- Job: ties the two strands of a tendon to a gearmotor's shaft and twists them together, which shortens the tendon.
- Datum: the gearbox's front face. The shaft is 3 mm in diameter and 2.5 mm across its flat, which runs from 1.2 mm to the shaft's end at 9.3 mm. A 3.9 mm bush stands 0.6 mm proud.
- Strands: two, 0.7 mm polymer fibre, leaving away from the gearbox. Their knots need room on the gearbox side.
- The next shaft, 13.5 mm away, carries a hub too.
- Load: 44 mN·m at stall. The pair pulls away from the gearbox with 60 N in service and 140 N in a fault.
- Dry indoor use; strands must not chafe.
- 110 a year.

The hub must hold a pull along the shaft as well as torque, on 8 mm of flat. I turn it from 7075 bar: a 10 mm disc, 4.8 mm thick, which leaves 3.5 mm to the next hub. A 5 mm neck below it lengthens the 3.02 mm bore to 7.3 mm, so the hub sits straighter, and leaves space beside it for the knots.

Two 1.2 mm eyes stand 3.3 mm from the axis, just clear of the neck. They are flared to 1.8 mm on top, where the strands bend inward. An M2.5 set screw presses on the flat at mid-thickness, a quarter turn from the eyes, so its thread misses them by 1.4 mm. Its hold at 140 N is to be tested.

A burr would cut the fibre. Tumbling rounds the outer edges before black anodising, but its media can't get at the eyes' lower rims, 0.2 mm from the neck, where the knots bear. So a miniature deburring brush goes through each eye first.

CAD program (OpenSCAD, mm):

```openscad
// String hub. A disc with a neck on the output shaft, with an eye for each strand and a set screw on the shaft's flat.
// z = 0 is the disc's underside, 4 mm above the gearbox's front face; the neck points down to the gearbox.

$fn = 96;

HUB_D = 10;
HUB_T = 4.8;
HUB_BORE = 3.02;
HUB_EDGE = 0.3;
HUB_NECK_D = 5;
HUB_NECK_L = 2.5;
EYE_X = 3.3;
EYE_D = 1.2;
EYE_FLARE_D = 1.8;
SET_SCREW_D = 2.5;
eps = 0.01;

// Disc, neck and bore in one turned profile
module body() {
    rotate_extrude()
        polygon([
            [HUB_BORE / 2 + HUB_EDGE, -HUB_NECK_L],
            [HUB_NECK_D / 2, -HUB_NECK_L],
            [HUB_NECK_D / 2, 0],
            [HUB_D / 2 - HUB_EDGE, 0],
            [HUB_D / 2, HUB_EDGE],
            [HUB_D / 2, HUB_T - HUB_EDGE],
            [HUB_D / 2 - HUB_EDGE, HUB_T],
            [HUB_BORE / 2, HUB_T],
            [HUB_BORE / 2, -HUB_NECK_L + HUB_EDGE]
        ]);
}

// Through hole with a 90 degree flare at the disc's top
module eye() {
    translate([0, 0, -eps])
        cylinder(h = HUB_T + 2 * eps, d = EYE_D);
    translate([0, 0, HUB_T - EYE_FLARE_D / 2])
        cylinder(h = EYE_FLARE_D / 2 + eps, r1 = 0, r2 = EYE_FLARE_D / 2 + eps);
}

difference() {
    body();
    for (x = [-EYE_X, EYE_X])
        translate([x, 0, 0])
            eye();
    // Set screw, from the bore out to +y
    translate([0, 0, HUB_T / 2])
        rotate([-90, 0, 0])
            cylinder(h = HUB_D, d = SET_SCREW_D);
}
```
